Either of two lock cylinders must free a handle's lever by moving this one latch. Datum: the handle's shaft axis at the door's outer face, y up, z outward.

- It slides in y on two 7 mm square posts at y -104.5 and -151, between faces at z 14.5 and 9.1. The rear face at the upper post ends at y -99.
- Cylinders: axes at x ±12, y -124.4; barrels 17 across, webs 10 wide below them.
- Cams: 5 thick, radius 15, 6.8 wide about z 0 or -5. Each turns 100 degrees from upright toward the other cylinder.
- Fixed ledge above: edge at y -92.6, underside at z 14.5, opening 14.5 wide. Its front edge slopes back 1.3. Catch at least 2; pushing the lever home must snap it in.
- Return spring: 4.5 across, 12.5 long, seated on top of the lower post.

The ledge holds 575 N. Greased; 20,000 a year.

Flat guide, finger and nose in one small part call for a casting. I die-cast it in zinc and passivate it.

The plate is 5 thick. Its stem is 6.4 wide, to pass the 7 mm gap between the barrels; above them it widens to a 26 mm bar. Slots for the posts allow 4.5 of travel.

A finger 5 wide hangs between the cams, back to z -5.5, so it meets the cam in either position. A cam at 100 degrees pushes it down about 4.4. The nose catches 2.6, so 1.8 is spare, and the finger only moves away from the other cam.

The nose is 12 wide, with a 1 mm land and then a 25 degree bevel that recedes 1.9. With the ledge's 1.3 that exceeds the catch, so it always rides in.

At y -99 the bar, less its slot, is 18.6 wide: 575 N x 7.7 mm bends it at about 57 MPa. A window and a thin floor hold the spring.

The part in OpenSCAD (millimetres):

```openscad
// Slide. Either cam presses its finger down, which draws its nose from under the ledge.

$fn = 96;

COAT_PLAY = 0.2;
LEDGE_Y = -92.6;
BACK = 14.5;
CYL_X = 12;
CYL_Y = -124.4;
BIT_T = 5;
KEY_TURN = 100;
SLIDE_T = 5;
SLIDE_STEM = 6.4;
SLIDE_BAR = 26;
SLIDE_FORK = 13;
TRAVEL = 4.5;
NOSE_W = 12;
CATCH = 2.6;
NOSE_LAND = 1;
NOSE_SLOPE = 25;
FINGER = 5;
FINGER_L = 8;
FINGER_Z = -5.5;
TROUGH = 9;
TROUGH_L = 6.5;
TROUGH_T = 1.2;
POSTS_Y = [-151, -104.5];
POST = 7;
NOSE_Y = LEDGE_Y + CATCH;
SLIDE_FRONT = BACK - COAT_PLAY;
SLIDE_BACK = SLIDE_FRONT - SLIDE_T;
SPRING_SEAT = POSTS_Y[0] + POST / 2;
SLIDE_SPRING_D = 4.5;
SLIDE_SPRING_L = 12.5;
DRAFT = 0.5;
FILLET = 0.5;
eps = 0.001;

low = POSTS_Y[0];
fork = SLIDE_FORK / 2;
stem = SLIDE_STEM / 2;
bar = SLIDE_BAR / 2;
nose = NOSE_W / 2;
past_level = KEY_TURN - 90;  // the bit's flank pushes within 12 degrees of square
finger_y = CYL_Y + TRAVEL - CYL_X * tan(past_level) - (BIT_T + FINGER) / 2 / cos(past_level);

// An outline from its right half
function both_sides(half) =
    concat(half, [for (i = [len(half) - 1 : -1 : 0]) [-half[i][0], half[i][1]]]);

function arc(centre, r, from, to, steps = 16) =
    [for (i = [0 : steps]) let (a = from + (to - from) * i / steps)
        centre + r * [cos(a), sin(a)]];

// A convex outline raised to height h, narrowing towards the top
module drafted(h, taper = DRAFT) {
    hull() {
        linear_extrude(eps) children();
        translate([0, 0, h - eps])
            linear_extrude(eps) offset(delta = -h * tan(taper)) children();
    }
}

// A convex piece of the slide's plate from its right half, narrowing towards the front
module plate(half) {
    translate([0, 0, SLIDE_BACK])
        drafted(SLIDE_T) polygon(both_sides(half));
}

// A cutter through the plate from its outline at the back, widest at the front
module opening() {
    spread = SLIDE_T * tan(DRAFT);
    hull() {
        translate([0, 0, SLIDE_BACK - eps])
            linear_extrude(eps) children();
        translate([0, 0, SLIDE_FRONT])
            linear_extrude(eps) offset(delta = spread) children();
    }
}

// The plate's pieces overlap, so that only their outer flanks show
module plates() {
    plate([[fork, low - 2], [fork, CYL_Y - 9], [stem - (fork - stem) / 2, CYL_Y - 1.5]]);
    plate([[stem, CYL_Y - 9], [stem, CYL_Y + 13]]);  // passes between the cylinders
    plate([[0.8, CYL_Y + 7], [9.2, CYL_Y + 14]]);
    plate([[3, CYL_Y + 12.3], [bar, CYL_Y + 13.7], [bar, LEDGE_Y - 1]]);
    plate([[nose, LEDGE_Y - 3], [nose, NOSE_Y]]);
}

// Openings for the posts and the spring
module posts() {
    for (y = POSTS_Y)
        translate([0, y + TRAVEL / 2, 0])
            opening()
                offset(r = 1.2)
                    square([POST + 0.4 - 2 * 1.2, POST + TRAVEL - 2 * 1.2], center = true);
}

module spring() {
    translate([0, SPRING_SEAT + SLIDE_SPRING_L / 2, 0])
        opening()
            square([SLIDE_SPRING_D + 0.6, SLIDE_SPRING_L], center = true);
}

// Slope under the nose
module slope() {
    land_z = SLIDE_FRONT - NOSE_LAND;
    bottom = SLIDE_BACK - eps;
    rotate([90, 0, 90])
        linear_extrude(2 * NOSE_W, center = true)
            polygon([
                [NOSE_Y, land_z],
                [NOSE_Y - (land_z - bottom) * tan(NOSE_SLOPE), bottom],
                [NOSE_Y + 1, bottom],
                [NOSE_Y + 1, land_z],
            ]);
}

// Finger, rounded at its tip and flared into the plate
module finger() {
    finger_mid = finger_y + (FINGER - FINGER_L) / 2;
    h = SLIDE_BACK - FINGER_Z;
    reach = (FINGER_L - FINGER) / 2;
    root_x = FINGER / 2 - FILLET * tan(DRAFT) + FILLET / cos(DRAFT);
    tip_x = FINGER / 2 - (h - FILLET) * tan(DRAFT) - FILLET / cos(DRAFT);
    half = concat(
        [[root_x, eps]],
        arc([root_x, -FILLET], FILLET, 90, 180 - DRAFT),
        arc([tip_x, FILLET - h], FILLET, -DRAFT, -90)
    );

    translate([0, finger_mid, SLIDE_BACK]) {
        for (y = [-reach, reach])
            translate([0, y, 0])
                rotate_extrude()
                    polygon(concat([[0, eps]], half, [[0, -h]]));
        rotate([90, 0, 0])
            linear_extrude(2 * reach, center = true)
                polygon(both_sides(half));
    }
}

// Floor of the spring's trough
module trough() {
    translate([0, SPRING_SEAT + SLIDE_SPRING_L + 1.5 - TROUGH_L / 2, SLIDE_BACK + eps])
        mirror([0, 0, 1])
            drafted(TROUGH_T + eps, 3)
                offset(r = 1)
                    square([TROUGH - 2, TROUGH_L - 2], center = true);
}

union() {
    difference() {
        plates();
        posts();
        spring();
        slope();
    }
    finger();
    trough();
}
```
